Design one blade of a two-blade folding propeller that turns anticlockwise seen from above.

- Propeller: 381 mm across, advancing about 132 mm a turn.
- The blade pivots on a 6 mm post, parallel to the shaft and 22 mm from it. Between the washers there is 4 mm for its root; a wave washer on the upper one presses with 20 N and takes up the root's tolerance. The washers are 12 mm across.
- It folds by hand at least 115° either way. The hub bar, 12 mm wide and 20 mm across round the shaft, and a 5.5 mm screw head, 10.5 mm inboard of the post, are in its path.
- Speed: up to 8,900 rpm. Thrust: up to 12.5 N a blade.
- All blades must match closely in mass, as nobody balances them by hand.
- Outdoors, dry and dusty.
- A drone holds eight of these, so 16,000 a year.

Matching mass without hand work calls for one mould and one material, so the blade is injection-moulded in PA6-GF30.

Centrifugal pull sizes the root. With about 10 g at 90 mm from the shaft it is 0.010 x 0.090 x 930² = 780 N. The eye is 14 mm wide and 4 mm thick round a 6.2 mm hole. That gives 780 / (7.8 x 4) = 25 MPa across it and 33 MPa of bearing on the post. The eye's rounded end reaches 7 mm from the pivot, so it swings past the screw head, which begins at 7.75 mm.

The chord is near its widest, 29.6 mm, at 36 mm from the pivot, and narrows to 12 at the tip, where speed does the work. The angle falls from 17° there to 6.5° at the tip. From 66 mm outward each section then advances 132 to 143 mm a turn. Thickness drops from about 3 to 1.4 mm, which keeps mass near the hub. Both edges end in a 0.9 mm land, so that the mould fills.

The model, in build123d:

```python
"""Propeller blade CCW."""

import math
from build123d import *

MOULD_PLAY = 0.2
BLADE_ROOT_W = 14
BLADE_ROOT_T = 4
BLADE_POST_D = 6
BLADE_EDGE = 0.9  # land on both edges
BLADE_ROWS = [(4, 5, -5, 0, 3), (16, 8, -10.5, 9, 3.2), (36, 11.3, -17, 17, 3), (66, 11, -16.5, 14.5, 2.5),
              (104, 9, -12.5, 9.5, 2.1), (138, 7.2, -9.8, 7.7, 1.7), (158, 5.9, -8, 6.9, 1.5), (168.5, 5, -7, 6.5, 1.4)]


def polar(r, angle, about=(0, 0)):
    return (about[0] + r * math.cos(math.radians(angle)), about[1] + r * math.sin(math.radians(angle)))


def bearing(a, b):
    return math.degrees(math.atan2(b[1] - a[1], b[0] - a[0]))


BOTH = (1, -1)


def belt(*circles):
    """The outline of a belt round circles (x, y, r), which are given anticlockwise."""
    pairs = list(zip(circles, circles[1:] + circles[:1]))
    ways = [bearing(a, b) - math.degrees(math.acos((a[2] - b[2]) / math.dist(a[:2], b[:2]))) for a, b in pairs]
    with BuildSketch() as shape:
        with BuildLine():
            for (a, b), way, onward in zip(pairs, ways, ways[1:] + ways[:1]):
                Line(polar(a[2], way, a), polar(b[2], way, b))
                ThreePointArc(polar(b[2], way, b), polar(b[2], way + (onward - way) % 360 / 2, b), polar(b[2], onward, b))
        make_face()
    return shape.sketch


def blade_line(row, side):
    """Points from leading to trailing edge on a section's back (1), face (-1) or camber line (0)."""
    x, lead, trail, pitch, thick = row
    points = []
    for u, fullness in ((0, 0), (0.1, 0.65), (0.3, 1), (0.55, 0.85), (0.8, 0.43), (1, 0)):
        y = lead + (trail - lead) * u
        camber = 0.14 * (lead - trail) * u * (1 - u) * min(1, x / 40)
        points.append((x, y, y * math.tan(math.radians(pitch)) + camber + side * (BLADE_EDGE + (thick - BLADE_EDGE) * fullness) / 2))
    return points


def blade_section(row):
    back, face = blade_line(row, 1), blade_line(row, -1)
    return Face(Wire([Edge.make_spline(back), Edge.make_line(back[-1], face[-1]), Edge.make_spline(face[::-1]), Edge.make_line(face[0], back[0])]))


def make_blade(spin):
    with BuildPart() as blade:
        loft([blade_section(row) for row in BLADE_ROWS])
        extrude(belt((0, 0, BLADE_ROOT_W / 2), (9, 0, BLADE_ROOT_W / 2 - 2.5)), BLADE_ROOT_T / 2, both=True)
        Hole((BLADE_POST_D + MOULD_PLAY) / 2)
        if spin < 0:
            mirror(about=Plane.XZ, mode=Mode.REPLACE)
    return blade.part


result = [make_blade(s) for s in BOTH if s == 1][0]
```
